Each end of a rubber track needs a pointed guard that parts low branches before the belt reaches them. The guard is made in two halves. This is the half without the joint's lap. Forty are needed a year.

Datum: the end wheel's axle, 144 mm above the floor, on the track's middle plane.

- It bolts to a flat face 105 mm from the middle plane, with four M10 threads in a 62 mm square round the axle.
- The axle ends 0.5 mm inside that face. Spacers bonded to it meet the track's side plates after 0.4 mm sideways; should the bonds fail, it has no other stop.
- The belt is 150 mm wide and turns at 144 mm radius. The wheel may stand 12 mm further out.
- A belt-tension lug begins 121 mm behind the axle.
- The other half meets this one at the middle plane, with a lap 36 mm wide behind it, for three 5 mm rivets.
- Mud must fall out below.

Branches should slide off, so the half runs straight along the track and then turns 45 degrees to a point on the middle plane. One fold in 3 mm mild steel gives both faces. Laser and press brake need no tool of their own for this.

The straight side starts 120 mm behind the axle, just short of the tension lug, and folds 135 mm ahead of it. The point then lies about 240 mm out. With the wheel fully out, the belt's corner still clears the sloping face by about 6 mm.

The sheet is 230 mm high and starts 90 mm above the floor, which leaves the bottom open for mud. It has four 11 mm holes round the axle but none over it, so the sheet itself keeps the axle in if the spacers' bonds fail. Three 5.2 mm holes lie 22 mm back from the point, 90 mm apart, over the other half's lap. The cut edges are broken by 0.3 mm.

The model, in OpenSCAD:

```openscad
// Plain track guard.
//
// X points outward along the track, Y up and Z across it. The origin lies on
// the track's middle plane, 61 mm above the axle.

$fn = 96;

EPS = 0.01;
EDGE_BREAK = 0.3;
CLEAR_10 = 11;
TRACK_GAP = 168;
TRACK_T = 6;
TRACK_Y = TRACK_GAP / 2 + TRACK_T;
BELT_T = 28;
TREAD_H = 18;
IDLER_R = 98;
IDLER_Z = IDLER_R + BELT_T + TREAD_H;
GUARD_PAD_T = 15;
GUARD_BOLTS = 62;
GUARD_Y = TRACK_Y + GUARD_PAD_T;
GUARD_T = 3;
GUARD_FOOT = 90;
RIVET_BACK = 22;
RIVET_D = 5.2;
TRACK_GUARD_H = 230;
TRACK_GUARD_TAIL = 120;
TRACK_GUARD_NOSE = 135;

TRACK_HALF = GUARD_Y + GUARD_T / 2;
TRACK_GUARD_Z = GUARD_FOOT + TRACK_GUARD_H / 2;

// The fold, along the sheet's middle line
FOLD = 45;
FOLD_R = GUARD_T + GUARD_T / 2;
FOLD_SETBACK = FOLD_R * tan(FOLD / 2);

// A flat of the sheet, from the fold along X, with its cut edges broken on both faces.
module flat(length) {
    hull() {
        translate([-EPS, -GUARD_T / 2 + EDGE_BREAK, -TRACK_GUARD_H / 2])
            cube([length + EPS, GUARD_T - 2 * EDGE_BREAK, TRACK_GUARD_H]);
        translate([-EPS, -GUARD_T / 2, -TRACK_GUARD_H / 2 + EDGE_BREAK])
            cube([length + EPS - EDGE_BREAK, GUARD_T, TRACK_GUARD_H - 2 * EDGE_BREAK]);
    }
}

// The sheet's section across the fold, with broken edges.
module fold_section() {
    hull() {
        square([GUARD_T - 2 * EDGE_BREAK, TRACK_GUARD_H], center = true);
        square([GUARD_T, TRACK_GUARD_H - 2 * EDGE_BREAK], center = true);
    }
}

// The folded sheet, drawn about the axis of its fold.
module folded_sheet() {
    translate([0, -FOLD_R, 0])
        mirror([1, 0, 0])
            flat(TRACK_GUARD_TAIL + TRACK_GUARD_NOSE - FOLD_SETBACK);
    rotate(-90)
        rotate_extrude(angle = FOLD)
            translate([FOLD_R, 0])
                fold_section();
    rotate(FOLD)
        translate([0, -FOLD_R, 0])
            flat(TRACK_HALF / sin(FOLD) - FOLD_SETBACK);
}

module bolt_holes() {
    translate([0, IDLER_Z - TRACK_GUARD_Z, -TRACK_HALF])
        for (x = [-1, 1], y = [-1, 1])
            translate([x * GUARD_BOLTS / 2, y * GUARD_BOLTS / 2, 0])
                cylinder(d = CLEAR_10, h = GUARD_T + 2 * EPS, center = true);
}

// The three rivets of the guard's point, from just off the outer face inwards.
module rivet_holes() {
    along = RIVET_BACK * sin(45);
    out = GUARD_T / 2 * sin(45);
    for (k = [-1, 0, 1])
        translate([
            TRACK_GUARD_NOSE + TRACK_HALF - along + out,
            k * (TRACK_GUARD_H / 2 - 25),
            -along - out
        ])
            rotate([0, -45, 0])
                translate([0, 0, -1])
                    cylinder(d = RIVET_D, h = 3 * GUARD_T);
}

difference() {
    translate([TRACK_GUARD_NOSE - FOLD_SETBACK, 0, -TRACK_HALF + FOLD_R])
        rotate([90, 0, 0])
            folded_sheet();
    bolt_holes();
    rivet_holes();
}
```
